- Turns a worm shaft by hand, and carries the handle whose pin drops into an indexing plate. The handle must reach every hole circle from 34 to 56.5 mm in radius.
- Datum: the shoulder on the shaft, outward positive.
- Shaft: 17.96 mm across, with two flats 11.96 mm apart from 0 to 6.5 mm. An M10 thread follows, with a nut and a 20 mm washer.
- Handle: M14 × 1 thread 6 mm long, and a 20 mm shoulder 8 mm from its inner end. That end must not stand out behind the datum.
- Parts behind come within about 1 mm of the datum plane.
- The machine table lies as little as 79 mm from the shaft's axis.
- Hand force: 50 N at most.
- Coolant and chips.
- 600 a year.

The handle's radius has to change while the drive stays positive. A slot that slides along the shaft's flats does both, and the nut clamps it at the chosen circle.

- **Blank:** laser-cut C45, 8 mm thick and flat, because other parts pass about 1 mm behind it. The slot is milled for its fit on the flats. The crank is blackened.
- **Thickness:** 8 mm stands 1.5 mm above the end of the flats, so the washer clamps the crank and not the shaft. It also takes the handle's thread up to its shoulder.
- **Slot:** 12 × 44.5 mm. It gives the 22.5 mm between the first and last circles and 1.2 mm beyond each. The washer overlaps it by 4 mm a side.
- **Width:** 24 mm leaves 6 mm beside the slot and 5 mm round the M14 hole. The torque is only 50 × 0.0565 = 2.8 Nm.
- **Sweep:** the outer end reaches 56.5 + 12 + 1.2 = 69.7 mm, so it clears the table by 9 mm.

The model, in build123d:

```python
"""Crank."""

from build123d import *

SHAFT_D = 18
FLATS = 12
CIRCLES = [34 + 4.5 * k for k in range(6)]
CRANK_T = 8
CRANK_W = 24
CRANK_R = CIRCLES[-1]
REACH = CRANK_R - CIRCLES[0]
SLEEVE_THREAD = 14

with BuildPart() as crank:
    with BuildSketch():
        SlotCenterPoint((CRANK_R / 2 - 3, 0), (CRANK_R, 0), CRANK_W)
        with Locations((REACH / 2, 0)):  # slides on the shaft's flats, a little past the first and last circle
            RectangleRounded(REACH + SHAFT_D + 4, FLATS, 3.5, mode=Mode.SUBTRACT)
        with Locations((CRANK_R, 0)):
            Circle(SLEEVE_THREAD / 2, mode=Mode.SUBTRACT)
    extrude(amount=CRANK_T)

result = crank.part
```
